On each side of a drone's undercarriage, a front and a rear leg stand 144 mm apart, axis to axis. A level member joins them partway up, to stop them racking when the machine lands with some forward speed.

Each leg carries a socket that faces the other leg: round, 12.9 mm across at its floor, with the floor 8 mm from the leg's axis and 18 mm deep. An upright M3 bolt crosses each socket 18 mm from the leg's axis. A hard landing puts 100 N of drag on one side's skid, which bends the member by 7 N m at the leg axes, falling to nothing halfway. Grass, mud and spray residue. 400 a year.

The sockets settle the outside and the length: 12.7 mm tube, 128 mm long, from floor to floor. What remains open is how much metal it needs.

The weak section is at the bolts. There the moment is 7 × 54/72 = 5.3 N m, and the upright holes take metal from the top and bottom, where bending is greatest. A 1.2 mm wall keeps a section modulus of about 72 mm³ there, so the stress is 74 MPa. For 6061-T6 that is under a third of yield, and a solid bar would only add weight.

It is sawn to length and drilled 3.4 mm through, 10 mm from each end, in one jig so that both holes line up. Tumbling takes off the burrs, which would otherwise scrape the sockets, and the metal is left plain.

The part in CadQuery (millimetres):

```python
"""Brace, along x from its end on one socket's floor, 8 mm from that leg's axis; z is up."""

import cadquery as cq

M3_CLEAR = 3.4
LEG_D = 12.7
LEG_WALL = 1.2
HOOP_Y = 72
TEE_FLOOR = 8
TEE_BOLT = 18


def tube(diameter, wall, length):
    return (
        cq.Workplane("YZ")
        .circle(diameter / 2)
        .circle(diameter / 2 - wall)
        .extrude(length)
    )


BRACE_LENGTH = 2 * (HOOP_Y - TEE_FLOOR)
BRACE_HOLES = (TEE_BOLT - TEE_FLOOR, BRACE_LENGTH + TEE_FLOOR - TEE_BOLT)

bolts = (
    cq.Workplane("XY")
    .pushPoints([(x, 0) for x in BRACE_HOLES])
    .circle(M3_CLEAR / 2)
    .extrude(LEG_D, both=True)
)

brace = tube(LEG_D, LEG_WALL, BRACE_LENGTH).cut(bolts)

result = brace
```
